- One of two parallel tubes on which a film roll lies loose and turns. Axes 128 mm apart, level.
- Film roll: 450 mm wide, up to 140 mm across and 6 kg. The bare 76 mm core must still ride on the tubes and not drop between them.
- End bushes: shoulders 466 mm apart, plugs 54 mm across and 15 mm deep. Each plug has two opposite spring barbs, 3 mm wide, 3.6 mm long and 0.6 mm proud, centred 11 mm from the shoulder.
- The barbs pass on braking torque, up to 0.56 N·m.
- Film runs over the surface: no burrs, nothing standing out.
- Damp surroundings.
- 4,000 a year, two to a machine.

The core sets the least diameter: 128 − 76 = 52 mm. The bushes' 54 mm plugs and a 1 mm wall make it 56 mm, a gap of 72 mm, so the core rides 4 mm clear of falling through.

A 6 kg roll presses each tube with about 40 N. Over 466 mm that bends a 56 x 1 mm tube with only about 1 MPa, so a thicker wall would add nothing but mass.

I use stock tube in aluminium 6063-T6, sawn to 466 mm and deburred. Anodising 10 µm thick keeps grey rub-off away from the film.

Two opposite 5 mm holes near each end, 11 mm in, receive the barbs. A 3 x 3.6 mm barb measures 4.7 mm across its corners, so a round drilled hole takes it. The barbs stand 0.6 mm into a 1 mm wall and stay below the surface. At a 27 mm radius, the torque puts about 10 N on each barb.

CAD program (CadQuery, mm):

```python
"""Cradle roller."""

import cadquery as cq

CRADLE_D = 56
CRADLE_WALL = 1
CRADLE_L = 466
BARB_HOLE = 5
BARB_Z = 11
CRADLE_BORE = CRADLE_D - 2 * CRADLE_WALL
SIDES = (-1, 1)

tube = (
    cq.Workplane("XY")
    .circle(CRADLE_D / 2)
    .circle(CRADLE_BORE / 2)
    .extrude(CRADLE_L / 2, both=True)
)

barb_holes = (
    cq.Workplane("XZ")
    .pushPoints([(0, s * (CRADLE_L / 2 - BARB_Z)) for s in SIDES])
    .circle(BARB_HOLE / 2)
    .extrude(CRADLE_D, both=True)
)

result = tube.cut(barb_holes)
```
